Closes the rod end of a 50 mm air cylinder and joins it to a clamp's steel block. 1,500 a year, in a weld shop.

- Barrel: 50 mm bore, sealed by a 46 x 2 O-ring.
- Block: a seat 40 mm across and 11 mm deep; its face, 74 x 72 mm over all, is a 54 mm hub, on which the cap bears, and four corner lugs for the tie rods.
- Four M8 tie rods on a 46.5 mm square pass through.
- Rod: 20 mm, in a bush 24 x 16 mm long, with a lip seal 28 x 7 mm that also wipes.
- Cushion: a 24 mm sleeve reaches 17 mm ahead of the piston into a seal 32 x 7 mm. The trapped air leaves past an M5 needle with a 6.5 mm head, set from outside and kept in by a 10 mm push-in ring.
- Port: G1/4 with a 22 mm spot face, on the needle's side.
- Load: 6 bar; the piston stops on this piece with up to 1,700 N.

There are many bores in one small block, so I cast the outside and machine the inside. Gravity die casting in A356 gives sound metal round the air passages. Pockets between hub, ribs and corners keep the sections even, with 1 degree of draft.

The cap is 65 mm square and 37 mm long between barrel and block. A 49.9 mm plug enters the barrel by 9 mm, carries the O-ring and stops the piston. A 39.8 mm spigot, 10 mm long, centres the cap and can't bottom in the 11 mm seat.

Bush, rod seal and cushion seal lie on one axis. Between them a 28 mm chamber leaves 2 mm round the sleeve for air. A 2.5 mm bypass leads from the plug's face to the needle's bore. Port and needle stand 17.5 mm apart, which leaves 1.5 mm between the 22 mm spot face and the 10 mm ring seat.

The model, in FreeCAD:

```python
"""Front cap."""

import FreeCAD as App
import Part
from FreeCAD import Vector
from math import cos, radians, sqrt, tan

PIN_EDGE = 0.5
SPIGOT_EDGE = 0.8
TIE_PITCH = 46.5
SPIGOT_D, SPIGOT_L, SPIGOT_PLAY = 40, 10, 0.2  # ISO 15552 spigot, 40 d11
BORE = 50
TIE_HOLE = 8.5
CAP_W, CAP_R, CAP_L, CAP_CORNER, CAP_PLATE, CAP_DRAFT = 65, 7, 37, 24, 8, 1
RIB_W, RIB_SLOT, CAP_HUB_D = 22, 14, 43
CAP_RIM, CAP_RIM_SLOPE, CAP_SEAM = 2, 25, 0.5  # the rim steps in at the die's parting
PLUG_D, PLUG_L, PLUG_GROOVE = 49.9, 9, (46.8, -6, -3.3)  # for an O-ring 46 x 2
CHAMBER_D = 28
CHAMBER_FRONT = 20
CUSHION_GROOVE = (32, -7, 0)  # for a cushion seal 24 x 32 x 7
BUSH_D = 24
BUSH_L = 16
ROD_HOLE = 20.6
WIPER_GROOVE, WIPER_LIP_D = (28, 38, 45), 26  # for a rod seal 20 x 28 x 7
PORT_AT, PORT_D, PORT_CORE, PORT_DEPTH, PORT_SEAT_D, PORT_SEAT = (-5.5, 13.5), 13.157, 11.8, 12, 22, 31  # G1/4 port, ISO 1179-1
VALVE_AT, VALVE_D, VALVE_EDGE, VALVE_THREAD, VALVE_STEPS = (12, 12), 6.6, 0.7, 5, (23, 16, 12)  # cushion needle's bore
KEEPER_D = 10
KEEPER_SEAT = 30.8
BYPASS_D, BYPASS_Y, BYPASS_END = 2.5, 14, 3
TIE_SPOTS = [(a * TIE_PITCH / 2, b * TIE_PITCH / 2) for a, b in ((1, 1), (-1, 1), (-1, -1), (1, -1))]


def revolved(*profile):
    """A solid of revolution about z, from (radius, z) corners."""
    points = [Vector(r, 0, z) for r, z in profile]
    face = Part.Face(Part.makePolygon(points + points[:1]))
    return face.revolve(Vector(0, 0, 0), Vector(0, 0, 1), 360)


def rounded_square(width, radius, z):
    """The outline of a square with round corners, at height z."""
    half = width / 2
    flat = half - radius
    middle = flat + radius * cos(radians(45))
    edges = []
    for i in range(4):
        turn = App.Rotation(Vector(0, 0, 1), 90 * i)
        a, b, c, d = [turn.multVec(Vector(x, y, z)) for x, y in ((half, flat), (middle, middle), (flat, half), (-flat, half))]
        edges += [Part.Arc(a, b, c).toShape(), Part.LineSegment(c, d).toShape()]
    return Part.Wire(edges)


def cap_pocket(z, slots):
    """A slot between the ribs, or a corner recess, from height z up; it widens outward by the draft."""
    sections = []
    for rise in (0, CAP_L):
        grow = (z + rise - (CAP_PLATE + CAP_L) / 2) * tan(radians(CAP_DRAFT))
        corner = 2 + rise * tan(radians(CAP_DRAFT))
        hub = CAP_HUB_D / 2 - grow
        reach = hub + corner
        # centres of the round corners at the hub, and the directions from them to the walls
        if slots:
            side = RIB_SLOT / 2 + grow
            y = side - corner
            x = sqrt(reach**2 - y**2)
            c1, c2 = Vector(x, -y, 0), Vector(x, y, 0)
            n1, n2 = Vector(0, -1, 0), Vector(0, 1, 0)
            outside = [Vector(CAP_W, side, 0), Vector(CAP_W, -side, 0)]
        else:
            side = RIB_W / 2 - grow
            y = side + corner
            x = sqrt(reach**2 - y**2)
            c1, c2 = Vector(x, y, 0), Vector(y, x, 0)
            n1, n2 = Vector(0, -1, 0), Vector(-1, 0, 0)
            outside = [Vector(side, CAP_W, 0), Vector(CAP_W, CAP_W, 0), Vector(CAP_W, side, 0)]
        wall1, wall2 = c1 + n1 * corner, c2 + n2 * corner
        hub1, hub2 = c1 * (hub / reach), c2 * (hub / reach)
        mid1 = c1 + (n1 - c1 * (1 / reach)).normalize() * corner
        mid2 = c2 + (n2 - c2 * (1 / reach)).normalize() * corner
        hub_mid = (c1 + c2).normalize() * hub
        edges = [
            Part.Arc(wall1, mid1, hub1).toShape(),
            Part.Arc(hub1, hub_mid, hub2).toShape(),
            Part.Arc(hub2, mid2, wall2).toShape(),
        ]
        edges += Part.makePolygon([wall2] + outside + [wall1]).Edges
        sections.append(Part.Wire(edges).translated(Vector(0, 0, z + rise)))
    pocket = Part.makeLoft(sections, True, True)
    return pocket.makeFillet(1.5, [e for e in pocket.Edges if e.CenterOfMass.z < z + 0.01])


def cap_skin():
    """The cap's outside: a square plate, a hub, and ribs round the tie rods' recesses."""
    inset = (CAP_L - CAP_RIM) * tan(radians(CAP_DRAFT))
    cap = Part.makeLoft([rounded_square(CAP_W, CAP_R, CAP_RIM), rounded_square(CAP_W - 2 * inset, CAP_R - inset, CAP_L)], True, True)
    for z, slots, angles in ((CAP_PLATE, True, (180, 270, 0)), (CAP_CORNER, False, (0, 90, 180, 270))):
        pocket = cap_pocket(z, slots)
        for angle in angles:
            cap = cap.cut(pocket.rotated(Vector(0, 0, 0), Vector(0, 0, 1), angle))
    sides = [f for f in cap.Faces if min(v.Z for v in f.Vertexes) < CAP_RIM + 0.01 < f.CenterOfMass.z]
    mouths = [e for f in sides for e in f.Edges if min(v.Z for v in e.Vertexes) > CAP_PLATE - 0.01 and e.CenterOfMass.z < CAP_L - 0.01]
    cap = cap.makeFillet(0.8, mouths)
    width, radius = CAP_W - 2 * CAP_SEAM, CAP_R - CAP_SEAM
    inset = CAP_RIM * tan(radians(CAP_RIM_SLOPE))
    rim = Part.makeLoft([rounded_square(width - 2 * inset, radius - inset, 0), rounded_square(width, radius, CAP_RIM)], True, True)
    return cap.fuse(rim).removeSplitter()


def groove(d, z0, z1, other):
    """A ring-shaped room between diameters d and other."""
    return revolved((d / 2, z0), (d / 2, z1), (other / 2, z1), (other / 2, z0))


def cross_bore(at, *profile):
    """A solid of revolution about an axis along +y, through (x, z)."""
    return revolved(*profile).rotated(Vector(0, 0, 0), Vector(1, 0, 0), -90).translated(Vector(at[0], 0, at[1]))


def cap_common(chamber):
    """A cap with its plug for the barrel, cushion chamber, port, needle bore and tie rod holes."""
    cap = cap_skin()
    cap = cap.fuse(revolved((0, 0), (PLUG_D / 2, 0), (PLUG_D / 2, SPIGOT_EDGE - PLUG_L), (PLUG_D / 2 - SPIGOT_EDGE, -PLUG_L), (0, -PLUG_L))).removeSplitter()
    cap = cap.cut(groove(*PLUG_GROOVE, BORE + 1))
    cap = cap.cut(revolved((0, -PLUG_L), (CHAMBER_D / 2 + PIN_EDGE, -PLUG_L), (CHAMBER_D / 2, PIN_EDGE - PLUG_L), (CHAMBER_D / 2, chamber), (0, chamber)))
    cap = cap.cut(groove(*CUSHION_GROOVE, CHAMBER_D - 1))
    for x, y in TIE_SPOTS:
        cap = cap.cut(Part.makeCylinder(TIE_HOLE / 2, PLUG_L + CAP_L, Vector(x, y, -PLUG_L)))
    out, inner = CAP_W / 2, PORT_SEAT - PORT_DEPTH
    cap = cap.cut(cross_bore(PORT_AT, (0, out), (PORT_SEAT_D / 2, out), (PORT_SEAT_D / 2, PORT_SEAT), (PORT_D / 2, PORT_SEAT), (PORT_D / 2, inner),
                             (PORT_CORE / 2, inner), (PORT_CORE / 2, 0), (0, 0)))
    seal, thread, seat = VALVE_STEPS
    cap = cap.cut(cross_bore(VALVE_AT, (0, out), (KEEPER_D / 2, out), (KEEPER_D / 2, KEEPER_SEAT), (VALVE_D / 2 + VALVE_EDGE, KEEPER_SEAT),
                             (VALVE_D / 2, KEEPER_SEAT - VALVE_EDGE), (VALVE_D / 2, seal), (VALVE_THREAD / 2, seal), (VALVE_THREAD / 2, thread), (2.1, thread),
                             (2.1, seat), (BYPASS_D / 2, seat - 0.3), (BYPASS_D / 2, BYPASS_END), (0, BYPASS_END)))
    cap = cap.cut(Part.makeCylinder(BYPASS_D / 2, PLUG_L + VALVE_AT[1], Vector(VALVE_AT[0], BYPASS_Y, -PLUG_L)))
    return cap.removeSplitter()


end = CAP_L + SPIGOT_L
cap = cap_common(CHAMBER_FRONT)
r = (SPIGOT_D - SPIGOT_PLAY) / 2
cap = cap.fuse(revolved((0, CAP_L), (r, CAP_L), (r, end - SPIGOT_EDGE), (r - SPIGOT_EDGE, end), (0, end))).removeSplitter()
seat = CHAMBER_FRONT + BUSH_L
cap = cap.cut(revolved((0, CHAMBER_FRONT), (BUSH_D / 2 + PIN_EDGE, CHAMBER_FRONT), (BUSH_D / 2, CHAMBER_FRONT + PIN_EDGE), (BUSH_D / 2, seat), (ROD_HOLE / 2, seat),
                       (ROD_HOLE / 2, WIPER_GROOVE[1]), (WIPER_LIP_D / 2, WIPER_GROOVE[1]), (WIPER_LIP_D / 2, end - PIN_EDGE), (WIPER_LIP_D / 2 + PIN_EDGE, end), (0, end)))
cap = cap.cut(groove(*WIPER_GROOVE, ROD_HOLE))

result = cap.removeSplitter()
Part.show(result)
```
